A hobby servo turns a robot's head through one pair of spur gears. This is the small gear, on the servo.

- The large gear is aluminium: module 1, 20 degree teeth, 72 teeth, 8 mm wide.
- The two axes are 54 mm apart.
- The servo has a round metal horn, 20 mm across. It has a centring boss of 7.95 mm that sticks out 2 mm, and two M3 threads, 14 mm apart, across the axis.
- The servo stalls at 2.9 N m, and the head's stop can make it do so.
- It must run quietly beside guests, with little grease, and start and stop all day.
- 200 a year.

The centre distance settles the teeth: 2 x 54 - 72 = 36 at module 1, which halves the speed and doubles the torque.

I make it of free-cutting brass. It turns and hobs cleanly, and it runs better on an aluminium gear than aluminium would with little grease. At stall the tooth force is 2.9 / 0.018 = 161 N. Over a width of 8 mm, with a form factor of about 0.38, the root sees 161 / (8 x 0.38) = 53 MPa, which brass carries well. So the width simply matches the large gear.

The teeth are thinned by 0.1 mm for backlash, so the pair doesn't bind when the axes are slightly close. An 8 mm bore centres the gear on the horn's boss. Two 3.4 mm holes take the M3 screws, which clamp it flat on the horn. No hub or set screw is needed.

The model, in CadQuery:

```python
"""Pinion."""

import math
import cadquery as cq

CLEAR = {3: 3.4, 4: 4.5, 5: 5.5, 6: 6.6, 8: 9}
MODULE = 1
PINION_TEETH = 36
GEAR_W = 8
BACKLASH = 0.1
HORN_PILOT = 8
HORN_SCREWS = ((0, -7), (0, 7))


def involute_gear(teeth):
    """20 degree teeth, a gap on +x."""
    pitch_r = MODULE * teeth / 2
    base_r, root_r, tip_r = pitch_r * math.cos(math.radians(20)), pitch_r - 1.25 * MODULE, pitch_r + MODULE
    involute = lambda r: math.tan(a := math.acos(min(base_r / r, 1))) - a
    half = lambda r: (math.pi * MODULE / 2 - BACKLASH) / (2 * pitch_r) + involute(pitch_r) - involute(r)
    at = lambda k, r, side: (r * math.cos(a := 2 * math.pi * (k + 0.5) / teeth + side * half(r)), r * math.sin(a))
    outline = cq.Workplane("XY").moveTo(*at(0, root_r, -1))
    for k in range(teeth):
        outline = (
            outline.threePointArc(at(k, pitch_r, -1), at(k, tip_r, -1))
            .lineTo(*at(k, tip_r, 1))
            .threePointArc(at(k, pitch_r, 1), at(k, root_r, 1))
        )
        if k < teeth - 1:
            outline = outline.lineTo(*at(k + 1, root_r, -1))
    return outline.close()


result = (
    involute_gear(PINION_TEETH)
    .extrude(GEAR_W)
    .faces(">Z")
    .workplane(origin=(0, 0, GEAR_W))
    .hole(HORN_PILOT)
    .pushPoints(HORN_SCREWS)
    .hole(CLEAR[3])
)
```
